Background: a field robot carries its warning beacon and two radio aerials on top of a mast. One piece has to hold all three.

- The mast is a steel tube, 27 mm outside and 23 mm inside, upright and open at the top. The piece closes its end.
- The beacon has a round base of 104 mm diameter, centred on the mast, with three M5 inserts in its underside on a 76 mm circle. Its 5 mm lead leaves at the centre and goes down inside the mast.
- Each aerial has a round foot of 14 mm diameter and an M6 stud 6 mm long. Its lead leaves through the stud.
- The aerials stand at least 140 mm apart and clear of the beacon.
- Beacon and aerials together weigh about 350 g and shake with the robot.
- Rain and sun; 20 a year.

The M6 studs are only 6 mm long and leave no room for a nut, so the plate itself must hold their thread. That settles its thickness: 6 mm, one diameter of thread. It is laser-cut S235, tapped, welded to the mast and zinc plated.

The outline is stretched round three circles. The middle one has a radius of 54 mm and covers the beacon's base with 2 mm to spare. From there the plate narrows to each aerial.

One aerial stands 62 mm from the centre, which leaves 62 - 7 - 52 = 3 mm between its foot and the beacon. The other stands at 88 mm on the opposite side, so the two are 150 mm apart.

A 16 mm hole in the middle lets the beacon's lead into the mast and lies well inside the tube's 23 mm bore. Three 5.5 mm holes take the beacon's screws from below.

The model, in CadQuery:

```python
"""Beacon shelf."""

import math
import cadquery as cq

CLEAR = {3: 3.4, 4: 4.5, 5: 5.5, 6: 6.6, 8: 9, 10: 11}  # clearance holes, ISO 273 medium
BEACON_D = 104
BEACON_SHELF_T = 6
BEACON_CIRCLE = 76
AERIAL_X = (-62, 88)


def sin(degrees):
    return math.sin(math.radians(degrees))


def cos(degrees):
    return math.cos(math.radians(degrees))


def polar(radius, degrees):
    return cq.Vector(radius * cos(degrees), radius * sin(degrees))


def rounded_outline(*circles):
    """The outline stretched round circles (x, y, radius), which are given anticlockwise."""
    tangents = []
    for (x0, y0, r0), (x1, y1, r1) in zip(circles, circles[1:] + circles[:1]):
        way = math.degrees(math.atan2(y1 - y0, x1 - x0))
        out = way - math.degrees(math.acos((r0 - r1) / math.hypot(x1 - x0, y1 - y0)))
        tangents.append((cq.Vector(x0, y0) + polar(r0, out), cq.Vector(x1, y1) + polar(r1, out)))
    first = tangents[0][0]
    outline = cq.Workplane("XY").moveTo(first.x, first.y)
    for (_, end), (following, _) in zip(tangents, tangents[1:] + tangents[:1]):
        outline = outline.lineTo(end.x, end.y).tangentArcPoint((following.x, following.y), relative=False)
    return outline.close()


shelf = (
    rounded_outline((AERIAL_X[0], 0, 12), (0, 0, BEACON_D / 2 + 2), (AERIAL_X[1], 0, 20), (0, 0, BEACON_D / 2 + 2))
    .extrude(BEACON_SHELF_T)
    .faces(">Z")
    .workplane(origin=(0, 0, 0))
    .hole(16)
    .polarArray(BEACON_CIRCLE / 2, 90, 360, 3)
    .hole(CLEAR[5])
    .pushPoints([(x, 0) for x in AERIAL_X])
    .hole(6)
)

result = shelf
```
